- Needed: the thumb's handle for small pet nail scissors, 200,000 a year.
- Datum: pivot at x = y = 0, blades' sliding plane at z = 0, handles toward −x.
- It holds a steel tang lying from z = −1.8 to 0. The tang enters at x = −17.4 between y = 1.9 and 5.9, and ends at x = −37.7 between y = 2.2 and 10.6. It has a 2.4 mm hole at (−32, 5.8).
- The other handle is 6.5 mm thick, centred on z = 0, and the two should lie level. When shut, its straight inner side is at y = −1, from x = −17.4 to −51.5; beyond that it rises to y = 0 at x = −59. This handle must meet the straight side to end the cut, and stay clear elsewhere.
- The thumb, up to 16 mm thick, pushes toward −y about 54 mm from the pivot.
- Loads: 90 N from the thumb; 150 N pull off the tang.
- The pouch leaves room up to y = 34.
- It gets wet, and must be comfortable for a whole session.

A moulding can flow round the tang and through its hole, so nothing needs fastening. PP-GF30 stands water, and the plug in the hole takes the 150 N pull at 17 MPa in shear.

The handle is 6.5 mm thick, to lie level with the other one. It parts at half height, with 3° of draft each way and edges rounded by 1.1 mm for the thumb. The opening is about 19 mm at its narrowest, inside a wall of about 3 mm.

The inner side runs at y = 1, which leaves a 2 mm gap. A bump 2.4 mm wide at x = −51.5 crosses the gap and ends the cut. It lies almost in line with the thumb, so a hard squeeze after the cut hardly bends the handle.

Shallow recesses, 0.45 mm deep, thin the broad part and still leave 1 mm of plastic under the steel. More plastic lies above the tang than below, so the melt presses it down. One pin from below props it and leaves a 1.6 mm hole.

The part in CadQuery (millimetres):

```python
"""Thumb handle."""

from math import radians, tan
import cadquery as cq

BLADE_T, BLADE_EDGE_R = 1.8, 0.3
LOWER_BLADE = [(-16.1, 2, 14), (-7.5, -2.2, 22), (13.3, -6, 0.6), (14.4, -3.4, 8), (14.8, -0.7, 1), (-5, 4.4, 40)]
LOWER_TANG = [(-25, 6.8, 10), (-37.7, 11.5, 2), (-37.7, 2.2, 2)]  # flares inside the handle
ANCHOR_D = 2.4
LOWER_ANCHOR = (-32, 5.8)
HANDLE_T, DRAFT, EDGE_R = 6.5, 3, 1.1
MOUTH_X, MOUTH_W, MOUTH_R = -17.4, 6.2, 1.6
GAP = 2  # between the straight inner sides
STOP_X, STOP_W, STOP_T = -51.5, 2.4, 4.8  # the bump on the thumb loop that ends the cut
STOP_CORNER_R, STOP_EDGE_R, STOP_DRAFT = 0.6, 0.5, 0.5
THUMB_BACK = [(-58, 2), (-64.1, 5.3), (-67.9, 12.5), (-66.3, 18.3), (-59.9, 23.8), (-50.8, 26.4),
              (-41.8, 23.2), (-36.6, 16.2), (-30.4, 10.4), (-24.7, 8.2)]
THUMB_LOOP = [(-51.7, 3.9), (-44.1, 6.2), (-40, 13.1), (-42.8, 20.4), (-49.8, 23.5), (-60.8, 19.2), (-65, 11.2), (-59.4, 5.7)]
THUMB_NECK_WAY = (1, -0.1)
RECESS_DEPTH, RECESS_SLOPE, RECESS_RIM = 0.45, 25, 3.9  # the same recess in the underside
RECESS_TIP_R, RECESS_FLOOR_R, RECESS_TOP_R = 0.6, 1.5, 2.2
THUMB_RECESS = [(-45, 19), (-39.5, 13.5), (-34.5, 9.4), (-29.5, 6.1)]  # outer side, from inside the loop to the tip
RECESS_RUN_OUT = 6  # of the inner side, further into the loop
SUPPORT_D = 1.6
LOWER_SUPPORT = (-36, 6.6)
UP = cq.Vector(0, 0, 1)


def level(body, z):
    """The flat face at that height."""
    return min(body.faces("|Z").vals(), key=lambda face: abs(face.Center().z - z))


def make_lower_blade():
    """The blade whose tang sits in the handle, with a hole for the anchor."""
    outline = LOWER_BLADE + LOWER_TANG
    blade = cq.Workplane("XY").polyline([p[:2] for p in outline]).close().extrude(-BLADE_T)
    for x, y, r in outline:
        blade = blade.edges(cq.selectors.NearestToPointSelector((x, y, -BLADE_T / 2))).fillet(r)
    blade = blade.faces("<Z").edges().fillet(BLADE_EDGE_R)
    return blade.cut(cq.Workplane("XY").moveTo(*LOWER_ANCHOR).circle(ANCHOR_D / 2).extrude(-BLADE_T))


def rounded(edges, radius, corners):
    """The face within a clockwise chain of edges, with an arc at the end of each edge numbered in corners."""

    def arc_center(edge, d):
        return edge.positionAt(d) + edge.tangentAt(d).cross(UP) * radius

    def touch(edge, other, near, far):
        """How far along the edge it meets the arc that also touches the other edge."""
        for _ in range(50):
            d = (near + far) / 2
            if cq.Vertex.makeVertex(*arc_center(edge, d).toTuple()).distance(other) < radius:
                near = d
            else:
                far = d
        return far

    spans, arcs = [[0, 1] for _ in edges], {}
    for i in corners:
        j = (i + 1) % len(edges)
        spans[i][1] = touch(edges[i], edges[j], 1, 0)
        spans[j][0] = touch(edges[j], edges[i], 0, 1)
        start, end = edges[i].positionAt(spans[i][1]), edges[j].positionAt(spans[j][0])
        center = arc_center(edges[i], spans[i][1])
        middle = center + ((start + end) * 0.5 - center).normalized() * radius
        arcs[i] = cq.Edge.makeThreePointArc(start, middle, end)

    chain = []
    for i, (edge, (first, last)) in enumerate(zip(edges, spans)):
        chain.append(edge.trim(edge.paramAt(first), edge.paramAt(last)))
        if i in arcs:
            chain.append(arcs[i])
    return cq.Face.makeFromWires(cq.Wire.assembleEdges(chain))


def drafted(face, rise, angle):
    """A loft that rises from a curved face, its walls leaning in by the angle."""
    middle, edges, corners = face.Center(), [], []

    def corner(point):
        """The end that neighbouring edges share."""
        shared = next((c for c in corners if (c - point).Length < 0.01), point)
        corners.append(shared)
        return shared

    for edge in face.outerWire():
        # the inset points from the edge toward the middle of the face
        inward = UP.cross(edge.tangentAt(0.5)).dot(middle - edge.positionAt(0.5)) > 0
        inset = rise * tan(radians(angle)) * (1 if inward else -1)
        n = {"LINE": 1, "CIRCLE": 2}.get(edge.geomType(), 60)
        points = [edge.positionAt(k / n) + UP.cross(edge.tangentAt(k / n)) * inset + UP * rise for k in range(n + 1)]
        points[0], points[-1] = corner(points[0]), corner(points[-1])
        if n == 1:
            edges.append(cq.Edge.makeLine(*points))
        elif n == 2:
            edges.append(cq.Edge.makeThreePointArc(*points))
        else:
            edges.append(cq.Edge.makeSpline(points, [edge.tangentAt(0), edge.tangentAt(1)], scale=False))
    return cq.Solid.makeLoft([face.outerWire(), cq.Wire.assembleEdges(edges)], True)


def handle_half(outline, loop, recess_side, recess_y):
    """What lies above the parting: a drafted slab with a recess and a loop, all edges blended."""
    top, floor = HANDLE_T / 2, HANDLE_T / 2 - RECESS_DEPTH
    side = [cq.Vector(x, y, floor) for x, y in recess_side]
    start, tip = side[0], side[-1]
    below_tip = cq.Vector(tip.x, recess_y, floor)
    run_out = cq.Vector(start.x - RECESS_RUN_OUT, recess_y, floor)
    recess = rounded(
        [
            cq.Edge.makeSpline(side),
            cq.Edge.makeLine(tip, below_tip),
            cq.Edge.makeLine(below_tip, run_out),
            cq.Edge.makeLine(run_out, start),
        ],
        RECESS_TIP_R,
        corners=(0, 1, 2, 3),
    )

    half = cq.Workplane(obj=drafted(outline, top, DRAFT))
    half = half.cut(cq.Workplane(obj=drafted(recess, 1.2 * RECESS_DEPTH, RECESS_SLOPE - 90)))
    half = half.newObject(level(half, top).innerWires()[0].Edges()).fillet(RECESS_TOP_R)
    half = half.newObject(level(half, floor).Edges()).fillet(RECESS_FLOOR_R)
    half = half.newObject(level(half, top).outerWire().Edges()).fillet(EDGE_R)

    opening = drafted(loop, HANDLE_T, -DRAFT)
    half = half.cut(cq.Workplane(obj=opening))

    def on_upper_rim(edge):
        p = edge.positionAt(0.5)
        return p.z > 0.75 * top and cq.Vertex.makeVertex(p.x, p.y, p.z).distance(opening) < 1e-3

    return half.edges().filter(on_upper_rim).fillet(EDGE_R)


def thumb_grip():
    inner, outer = GAP / 2, GAP / 2 + MOUTH_W
    neck, mouth, back = cq.Vector(MOUTH_X, outer), cq.Vector(MOUTH_X, inner), cq.Vector(STOP_X, inner)
    outline = rounded(
        [
            cq.Edge.makeLine(neck, mouth),
            cq.Edge.makeLine(mouth, back),
            cq.Edge.makeSpline(
                [back, *(cq.Vector(*p) for p in THUMB_BACK), neck],
                [cq.Vector(-1, 0, 0), cq.Vector(*THUMB_NECK_WAY).normalized()],
                scale=False,
            ),
        ],
        MOUTH_R,
        corners=(0, 2),
    )
    loop = cq.Face.makeFromWires(cq.Workplane("XY").spline(THUMB_LOOP, periodic=True, makeWire=True).val())
    stop = (
        cq.Workplane("XY", origin=(STOP_X, (GAP + STOP_W) / 2 - inner, 0))
        .placeSketch(cq.Sketch().rect(STOP_W, GAP + STOP_W).vertices().fillet(STOP_CORNER_R))
        .extrude(STOP_T / 2, taper=STOP_DRAFT)
        .faces(">Z")
        .edges()
        .fillet(STOP_EDGE_R)
    )
    support = (
        cq.Workplane("XY", origin=(*LOWER_SUPPORT, -BLADE_T / 2))
        .circle(SUPPORT_D / 2)
        .extrude(-HANDLE_T)
    )
    return (
        handle_half(outline, loop, THUMB_RECESS, inner + RECESS_RIM)
        .union(stop)
        .mirror("XY", union=True)
        .cut(support)
    )


result = thumb_grip().cut(make_lower_blade())
```
